A robot vacuum drives on two wheels over hard floors, short rugs and 10 mm sills, and each needs a soft tread, 200,000 a year in all. The rolling diameter is fixed at 67 mm by the gearing, each wheel carries 8 N and pulls up to 13 N, and the surrounding well leaves 34.7 mm of radius. Measured from the wheel's axis and its inner face, the hard plastic rim is 58.6 mm in diameter and runs from 0.3 to 19.7 mm; at mid-width, 10 mm, it has a ridge 0.7 mm high and 2.4 mm wide at its foot, and round it stand twelve keys, 2 mm wide and 0.6 mm high.

Grip on a sill's edge matters most, so the tread has lugs: two rows of 36, 1.7 mm high, half a pitch apart. The pitch is 5.8 mm, and with the rows staggered a lug meets the edge every 2.9 mm. A closed band between the rows lies 0.5 mm below the lug tops and carries the parting line.

Injection-moulded TPE is soft enough to grip and to strip off the core that forms its inner groove.

The bore is 58.3 mm, 0.3 mm under the rim, so the tyre is stretched on without glue. Its groove takes the ridge and stops it from walking off sideways. Twelve slots take the keys: 13 N at the tread is about 15 N at the rim, or 1.3 N per key. The slots run through the full width, so the tyre slides on from either side.

Under the lugs the body is 2.65 mm thick, and 1.85 mm over the slots.

CAD program (CadQuery, mm):

```python
"""Tyre."""

import cadquery as cq

WHEEL_D = 67
WHEEL_W = 20
LUGS = 36
HUB_R = 29.3
HUB_KEYS = 12


def hub_keys(grow=0):
    r0, r1 = HUB_R - 1, HUB_R + 0.6 + grow
    return (
        cq.Workplane("XY")
        .polarArray((r0 + r1) / 2, 0, 360, HUB_KEYS)
        .rect(r1 - r0, 2 * (1 + grow))
        .extrude(WHEEL_W)
    )


def lug_row(lug, start):
    """The lug, repeated around the wheel from the start angle."""
    return (
        cq.Workplane("XY")
        .polarArray(0, start, 360, LUGS)
        .eachpoint(lambda loc: lug.val().moved(loc))
    )


def make_tyre():
    mid, r, root = WHEEL_W / 2, WHEEL_D / 2, WHEEL_D / 2 - 1.7
    seat = HUB_R - 0.15  # stretched over the hub
    inside = [(seat, WHEEL_W), (seat, mid + 1.3), (seat + 0.8, mid + 0.7), (seat + 0.8, mid - 0.7), (seat, mid - 1.3), (seat, 0)]
    tyre = (
        cq.Workplane("XZ")
        .polyline([(root - 0.1, 0), (root, mid - 0.6), (r - 0.5, mid - 0.6), (r - 0.5, mid + 0.6), (root, mid + 0.6), (root - 0.1, WHEEL_W), *inside])
        .close()
        .revolve(360, (0, 0, 0), (0, 1, 0))
    )
    # Two rows of lugs, half a pitch apart
    upper = (
        cq.Workplane("XY", origin=(0, 0, mid + 0.3))
        .polyline([(root - 0.6, -2), (r, -1.45), (r, 1.45), (root - 0.6, 2)])
        .close()
        .extrude(mid - 0.3, taper=0.5)
    )
    lower = upper.mirror("XY", (0, 0, mid))
    tyre = tyre.union(lug_row(lower, 0)).union(lug_row(upper, 180 / LUGS))
    return tyre.cut(hub_keys(0.05))


result = make_tyre()
```
